- Insulating body of a motor's power socket, 200 V, four contacts, IP65.
- Datum: its underside, on a gasket 20.6 x 19.8 with a 17.8 x 17 opening.
- A metal plate, 2.7 thick, holds it down: pocket 20.8 x 20, 1.2 deep, with a notch 3 wide and 1.2 deep in one side, 1 off centre. Its window is a 16.5 square turned 45°, plus a 10.1 x 19.1 rectangle square to the pocket. Two of the square's corners are cut off level with the rectangle's ends; the other two are rounded to 3.65, which leaves 20.3 across them.
- Plug, turned 45°: slides over a shroud 12.6 x 14.8, top at 11.7; its tongue enters 9.4 x 11.5, 2 deep, then four cells. It seals on a 1 mm cord at 7.6. One way in only.
- Contacts at 5 x 6 pitch, waisted, 1.4 across, held from 3.4 to 5.0; pins rise 3.6, earth 5.1. Wires are soldered from below.
- 30,000 a year.

It has to insulate 200 V and hold four pins in place, so it is moulded round the contacts in PBT-GF30 V0, which does not keep burning. The 1.6 mm floor closes round their waists, so they can neither pull out nor push through.

The foot, 20.6 x 19.8 and 1.2 thick, fills the plate's pocket with 0.1 of play, and is what the plate presses on the gasket. A key on one side fits the notch, so the shell goes in one way only. Above it a plinth rises to 3.3 mm and fills the window, with two wings that lie square to the foot.

The shroud stands at 45° to the foot. Walls of 0.8 part the cells and end 2 mm below the rim. One corner of the earth cell is filled, which keys the plug. A groove 1.6 wide and 0.7 deep holds the sealing cord; two slides form it. Underneath, a hollow 3.4 deep gives room for soldering.

The model, in CadQuery:

```python
"""Power shell. Built square to its shroud; the foot lies square to the motor."""

import math
import cadquery as cq

POWER_ANGLE = -45
LATCH_SCREW_SHIFT = 1
SHROUD, SHROUD_ROOM, SHROUD_R, SHROUD_H = (12.6, 14.8), (9.4, 11.5), 2.2, 11.7
SHROUD_GROOVE_Z = 7.6
SHROUD_GROOVE_W = 1.6
SHROUD_GROOVE_DEPTH = 0.7
DIVIDER_T, DIVIDER_DROP, PLINTH, PLINTH_R, PLINTH_H, POWER_PINS = 0.8, 2, 16.2, 3.8, 3.3, (5, 6)
WINGS = (9.8, 18.8)
POWER_PIN_L = 3.6
CELL_KEY, CELL_KEY_DROP, FOOT_KEY = 2, 1, (3, 1.2)  # one way in for the plug, and one for the shell in its plate
FOOT = (20.8, 20)
FOOT_T = 1.2
SHELL_FLOOR_Z = 3.4
SHELL_FLOOR_T = 1.6
POWER_TAIL_Z = 2.2
FOOT_R = 1.5
FOOT_PLAY = 0.1
POWER_CONTACT_D = 1.4


def lean(height, degrees):
    return height * math.tan(math.radians(degrees))


def rounded(points, z):
    """An outline from (x, y, corner radius) points."""
    outline = cq.Face.makeFromWires(cq.Wire.makePolygon([cq.Vector(x, y, z) for x, y, _ in points], close=True))
    for x, y, radius in points:
        if radius:
            corner = min(outline.Vertices(), key=lambda v: (v.Center() - cq.Vector(x, y, z)).Length)
            outline = outline.fillet2D(radius, [corner])
    return outline.outerWire()


def drawn_in(points, by):
    """The points of a counter-clockwise outline, moved inward."""
    moved = []
    for before, (x, y, radius), after in zip(points[-1:] + points, points, points[1:] + points):
        a = cq.Vector(x - before[0], y - before[1], 0).normalized()
        b = cq.Vector(after[0] - x, after[1] - y, 0).normalized()
        shift = cq.Vector(-a.y - b.y, a.x + b.x, 0) * (by / (1 + a.dot(b)))
        moved.append((x + shift.x, y + shift.y, radius and radius - math.copysign(by, a.cross(b).z)))
    return moved


def drafted(points, height, draft):
    """A block with draft, standing on z = 0."""
    ends = [rounded(points, 0), rounded(drawn_in(points, lean(height, draft)), height)]
    return cq.Workplane(obj=cq.Solid.makeLoft(ends, True))


def rounded_rect(length, width, radius):
    return cq.Sketch().rect(length, width).vertices().fillet(radius).reset()


def make_contact(body_d, body_l, pin_d, pin_l, tail_l):
    """A pin contact, moulded in at its waist; its solder cup ends at z = -tail_l."""
    body, pin = body_d / 2, pin_d / 2
    waist = [(body, 0.3 * body_l), (pin, 0.4 * body_l), (pin, 0.6 * body_l), (body, 0.7 * body_l)]
    return (
        cq.Workplane("XZ")
        .polyline([(0, -tail_l), (body, -tail_l), *waist, (body, body_l), (pin, body_l), (pin, body_l + pin_l), (0, body_l + pin_l)])
        .close()
        .revolve(360, (0, 0, 0), (0, 1, 0))
        .faces(">Z")
        .edges()
        .fillet(pin_d / 3)
    )


def foot_corners(radius):
    """The plate's pocket for the shell's foot: square to the motor, with a key on one side."""
    x, y, left, right = FOOT[0] / 2, FOOT[1] / 2, LATCH_SCREW_SHIFT - FOOT_KEY[0] / 2, LATCH_SCREW_SHIFT + FOOT_KEY[0] / 2
    return [(x, -y, radius), (x, y, radius), (right, y, 0.3), (right, y + FOOT_KEY[1], 0.6), (left, y + FOOT_KEY[1], 0.6), (left, y, 0.3), (-x, y, radius), (-x, -y, radius)]


def plinth_corners():
    """Square to the shroud, with two wings that lie square to the motor."""
    reach, x, y = PLINTH / math.sqrt(2), WINGS[0] / 2, WINGS[1] / 2
    half = [(reach, 0, PLINTH_R), (x, reach - x, 1), (x, y, 1), (-x, y, 1), (-x, reach - x, 1)]
    return half + [(-x, -y, r) for x, y, r in half]


shell = (
    drafted(drawn_in(foot_corners(FOOT_R), FOOT_PLAY), FOOT_T, 2)
    .union(drafted(plinth_corners(), PLINTH_H, 2))
    .rotate((0, 0, 0), (0, 0, 1), -POWER_ANGLE)
    .faces(">Z")
    .edges()
    .fillet(0.4)
)
shroud = cq.Workplane("XY").placeSketch(rounded_rect(SHROUD[0] + 0.2, SHROUD[1] + 0.2, SHROUD_R + 0.1)).extrude(SHROUD_H, taper=0.8)
shell = shell.union(shroud).faces(">Z").edges().chamfer(0.5)

# groove for the plug's seal
groove_plane = cq.Workplane("XY", origin=(0, 0, SHROUD_GROOVE_Z))
groove_core = groove_plane.placeSketch(
    rounded_rect(*[size - 2 * SHROUD_GROOVE_DEPTH for size in SHROUD], SHROUD_R - SHROUD_GROOVE_DEPTH)
).extrude(SHROUD_GROOVE_W / 2, both=True)
groove = groove_plane.rect(PLINTH, PLINTH).extrude(SHROUD_GROOVE_W / 2, both=True).cut(groove_core)
shell = shell.cut(groove)

room = cq.Workplane("XY", origin=(0, 0, SHROUD_H)).placeSketch(rounded_rect(*SHROUD_ROOM, 0.6)).extrude(-DIVIDER_DROP, taper=0.6)
shell = shell.cut(room)

floor = SHELL_FLOOR_Z + SHELL_FLOOR_T
cell = [(size - DIVIDER_T) / 2 - lean(DIVIDER_DROP, 0.6) for size in SHROUD_ROOM]
cells = (
    cq.Workplane("XY", origin=(0, 0, SHROUD_H - DIVIDER_DROP))
    .rarray(cell[0] + DIVIDER_T, cell[1] + DIVIDER_T, 2, 2)
    .placeSketch(rounded_rect(*cell, 0.6))
    .extrude(floor + DIVIDER_DROP - SHROUD_H, taper=0.6)
)
shell = shell.cut(cells)

# fills the earth cell's corner
key = (
    cq.Workplane("XY", origin=(-SHROUD_ROOM[0] / 2 - 0.2, -SHROUD_ROOM[1] / 2 - 0.2, floor))
    .polyline([(0, 0), (CELL_KEY + 0.5, 0), (0, CELL_KEY + 0.5)])
    .close()
    .extrude(SHROUD_H - CELL_KEY_DROP - floor, taper=0.6)
)
shell = shell.union(key)

# room for the solder cups
cup_room = cq.Workplane("XY").placeSketch(rounded_rect(SHROUD[0] - 2.2, SHROUD[1] - 2.2, 1.5)).extrude(SHELL_FLOOR_Z, taper=2)
shell = shell.cut(cup_room)

contact = make_contact(POWER_CONTACT_D, SHELL_FLOOR_T, 1, POWER_PIN_L, SHELL_FLOOR_Z - POWER_TAIL_Z).val()
contacts = (
    cq.Workplane("XY", origin=(0, 0, SHELL_FLOOR_Z))
    .rarray(*POWER_PINS, 2, 2)
    .eachpoint(lambda loc: contact.moved(loc))
)
shell = shell.cut(contacts)

result = shell
```
